A folding propeller blade needs something to swing on that doesn't tighten when its bolt is done up. The blade's eye is 6 mm across and its root 5 mm thick; on top of the root lie a 0.8 mm PTFE washer and a wave washer of 0.5 mm sheet that must stay sprung to give light friction, and an M4 bolt clamps the whole stack between two flat metal faces. At full speed the blade pulls sideways with 850 N, in rain and spray mist, and 1,800 pieces are needed a year.

The bolt has to be tight and the blade free, so the bush takes the clamping force and the blade turns on its outside. That makes its length the key size. Root, PTFE washer and flat wave washer add up to 6.3 mm. At 6.5 mm the bush leaves the wave washer 0.2 mm short of flat: still sprung, as long as the bolt isn't turned so hard that the bush yields or sinks into the faces.

The outside is 5.95 mm, a running fit in the 6 mm eye. Spread over the 5 mm root, 850 N presses with about 29 MPa.

The 4.1 mm bore sits close on the M4 bolt, so the blade can hardly shift sideways and unbalance the rotor. That leaves a wall of 0.9 mm and an end face of 14.6 mm², enough for a short sleeve in compression if the bolt is held to 1.5 N m above its lock nut's own drag. That gives about 1.9 kN, or 130 MPa. The 3 N m usual for an M4 would give about 260 MPa, while annealed 303 yields at about 240 and the softer of the two faces, a cap of 5052-H32 aluminium, at about 190.

Stainless 303 doesn't rust in the eye. The bush is turned, drilled and parted from bar, with no second operation but tumbling and passivating.

The model, in build123d:

```python
"""Blade bush. Bolted tight between hub and cap, it passes the blade's 850 N to the bolt, which is in double shear."""

from build123d import *

Z = Vector(0, 0, 1)
PIVOT_HOLE = 4.1
BLADE_ROOT_T = 5
BLADE_EYE = 6
BLADE_WASHER = (14, 6.2, 0.8)
WAVE_GAP = 0.7
LOW = (Align.CENTER, Align.CENTER, Align.MIN)


def at(point, up=Z):
    return Location(Plane(Vector(point), z_dir=up))


def boss(d, length, starts, along=Z, mode=Mode.ADD):
    with Locations(*[at(p, along) for p in starts]):
        Cylinder(d / 2, length, align=LOW, mode=mode)


def hole(d, depth, starts, along=Z, lead=0):
    boss(d, depth, starts, along, Mode.SUBTRACT)
    if lead:
        with Locations(*[at(p, along) for p in starts]):
            Cone(d / 2 + lead, d / 2, lead, align=LOW, mode=Mode.SUBTRACT)


BUSH_L = BLADE_ROOT_T + BLADE_WASHER[2] + WAVE_GAP
od = BLADE_EYE - 0.05
bore = PIVOT_HOLE
length = BUSH_L

with BuildPart() as part:
    boss(od, length, [(0, 0, 0)])
    hole(bore, length, [(0, 0, 0)])

result = part.part
```
